- Drives an HTD 3M belt, 15 mm wide, at 0.14 m/s from a gearmotor's shaft at 112 rpm. Another pulley guides the belt sideways.
- Datum: the face of the plate the motor bolts to. Belt centre at 18.2 mm.
- Shaft: 7.98 h6, with a 3 × 3 × 20 key from 6.7 to 26.7 mm that stands 1.2 mm above it. Retaining compound in the bore keeps the pulley from rocking at each reversal.
- Behind: a 14 mm shim ring, front face at 2.7 mm. Ahead: a 16 mm washer, rear face at 27.7 mm.
- With the pulley fitted, the motor must go in through the plate's 25 mm hole.
- Torque 2.6 N m running, 6 N m in a jam, reversing. Belt load on the shaft 250 N, 535 N in a jam.
- Dry, dusty air up to 80 °C.
- 10,000 a year.

Speed sets the teeth: 0.14 m/s over a 3 mm pitch at 112 rpm is 25. The outside is then 75/π - 0.76 = 23.1 mm, which clears the 25 mm hole by 0.9 mm all round. Flanges would not pass, and the belt is guided elsewhere, so there are none.

I saw it from drawn aluminium bar that already has the HTD grooves. No teeth need cutting. It is bored true to them, and the keyway is broached.

The pulley is 25 mm long and fills the space between shim and washer. The toothed face is 19 mm, centred on the belt, with nearly 2 mm to spare each side. The rest is a 16 mm hub toward the motor.

The keyway is 1.4 mm deep, which leaves 4.9 mm of metal under the belt groove above it and 2.6 mm in the hub. In a jam, 6 N m is 1,500 N at the shaft's surface. On about 1.3 × 17 mm of key flank that is 68 MPa, well within 6061-T6.

The model, in CadQuery:

```python
"""Timing pulley 3M. z = 0 is the hub's end, 2.7 mm ahead of the plate's face that the motor bolts to; z points away from the motor."""

import math
import cadquery as cq

LEAD_IN = 0.3  # chamfer at both ends of the bore
OUTPUT_BEARING = (8, 22, 7, 12.5, 19.2)  # the gearmotor's bearing on the same shaft; only its bore, 8, is used here
SHAFT_D = OUTPUT_BEARING[0]
KEY_W = 3
KEYWAY_DEPTH = 1.4
BELT_PITCH, PULLEY_TEETH, PITCH_LINE = 3, 25, 0.38
PULLEY_D = BELT_PITCH * PULLEY_TEETH / math.pi - 2 * PITCH_LINE
BELT_GROOVE_R, BELT_GROOVE_DEPTH, BELT_TIP_R = 0.95, 1.25, 0.28
PULLEY_L, PULLEY_FACE, PULLEY_HUB_D, PULLEY_CHAMFER = 25, 19, 16, 0.3


def pulley_outline():
    """Round-bottomed grooves for an HTD 3M belt, one of them on +x."""
    return (
        cq.Sketch()
        .circle(PULLEY_D / 2)
        .parray(PULLEY_D / 2 - BELT_GROOVE_DEPTH + BELT_GROOVE_R, 0, 360, PULLEY_TEETH)
        .circle(BELT_GROOVE_R, mode="s")
        .reset()
        .vertices()
        .fillet(BELT_TIP_R)
        .reset()
    )


hub, over, outline = PULLEY_L - PULLEY_FACE, PULLEY_D + 2 * PULLEY_CHAMFER, pulley_outline()

rim = (
    cq.Workplane("XY", origin=(0, 0, hub))
    .circle(over / 2)
    .extrude(PULLEY_FACE)
    .edges("%CIRCLE")
    .chamfer(2 * PULLEY_CHAMFER)
)
blank = (
    cq.Workplane("XY")
    .circle(PULLEY_HUB_D / 2)
    .extrude(hub)
    .faces("<Z")
    .edges()
    .chamfer(PULLEY_CHAMFER)
    .union(rim)
    .faces(">Z")
    .workplane()
    .hole(SHAFT_D)
    .edges(cq.selectors.RadiusNthSelector(0))
    .chamfer(LEAD_IN)
)
keyway = cq.Workplane("XY").box(SHAFT_D / 2 + KEYWAY_DEPTH, KEY_W, PULLEY_L, centered=(False, True, False))

pulley = cq.Workplane("XY").placeSketch(outline).extrude(PULLEY_L).intersect(blank).cut(keyway)

result = pulley
```
